Two small motors in a toy car, one for drive and one for steering, each need a first gear on the shaft. One part should serve both.

- Shaft: plain steel, 2 mm, no flat.
- Drive wheel: 33 teeth at 10.25 mm centres. Steering wheel: 26 teeth at 8.5 mm.
- Both wheels: module 0.5, 20 degrees, profile shift -0.4, 2.5 mm wide, acetal.
- The gear can start 0.25 mm before the steering wheel's face; the motor's boss lies just beyond.
- Up to 3.7 N mm at stall and 13,000 rpm free.
- Quiet, lightly greased, 200,000 a year.

Both centre distances give the same answer: 10.25 x 2 / 0.5 - 33 = 8 teeth, and 8.5 x 2 / 0.5 - 26 = 8. So one gear fits both motors.

Eight teeth would be badly undercut, so they get a shift of +0.4, which matches the wheels' -0.4 and keeps the centres standard. The tips are kept a little short, at 5.25 mm across. The root circle is 3.2 mm, which leaves 0.63 mm of wall over the bore.

Stall puts 3.7 / 2 = 1.9 N on the teeth, easy for moulded PA6. Nylon also runs quietly on acetal and stretches over a shaft without cracking. The 1.94 mm bore grips the plain shaft by 0.06 mm, and a lead-in at one end starts it straight. A width of 3 mm covers the 2.5 mm wheels with a little to spare on each side.

The part in CadQuery (millimetres):

```python
"""Pinion."""

import math
import cadquery as cq

LEAD_IN = 0.3
MOTOR_SHAFT_D = 2
MODULE, SHIFT, BACKLASH, PRESSURE_ANGLE = 0.5, 0.4, 0.06, 20
PINION_TEETH = 8
PINION_W = 3


def sin(degrees):
    return math.sin(math.radians(degrees))


def cos(degrees):
    return math.cos(math.radians(degrees))


def tan(degrees):
    return math.tan(math.radians(degrees))


def polar(r, degrees):
    return r * cos(degrees), r * sin(degrees)


def mouth(d):
    """The lead-in of a hole."""
    r, length = d / 2 + LEAD_IN * tan(30), LEAD_IN + 0.1
    return cq.Workplane(obj=cq.Solid.makeCone(r, r - length * tan(30), length))


def toothed(teeth, shift):
    """The outline of an involute gear with a tooth on +x."""
    pitch = MODULE * teeth / 2
    base, root, tip = pitch * cos(PRESSURE_ANGLE), pitch + MODULE * (shift - 1.2), pitch + MODULE * (shift + (0.85 if shift > 0 else 1))
    involute = lambda r: math.degrees(math.sqrt(max(r / base, 1) ** 2 - 1) - math.acos(min(base / r, 1)))
    half = lambda r: math.degrees((MODULE * (math.pi / 2 + 2 * shift * tan(PRESSURE_ANGLE)) - BACKLASH) / (2 * pitch)) + involute(pitch) - involute(r)
    middle, step = (max(root, base) + tip) / 2, 360 / teeth
    outline = cq.Workplane("XY").moveTo(*polar(root, -half(root)))
    for k in range(teeth):
        a = step * k
        if k > 0:
            outline = outline.lineTo(*polar(root, a - half(root)))
        outline = (
            outline
            .threePointArc(polar(middle, a - half(middle)), polar(tip, a - half(tip)))
            .lineTo(*polar(tip, a + half(tip)))
            .threePointArc(polar(middle, a + half(middle)), polar(root, a + half(root)))
        )
    return outline.close()


def make_pinion():
    bore = MOTOR_SHAFT_D - 0.06
    return (
        toothed(PINION_TEETH, SHIFT)
        .extrude(PINION_W)
        .faces(">Z")
        .workplane(origin=(0, 0, 0))
        .hole(bore)
        .cut(mouth(bore))
    )


result = make_pinion()
```
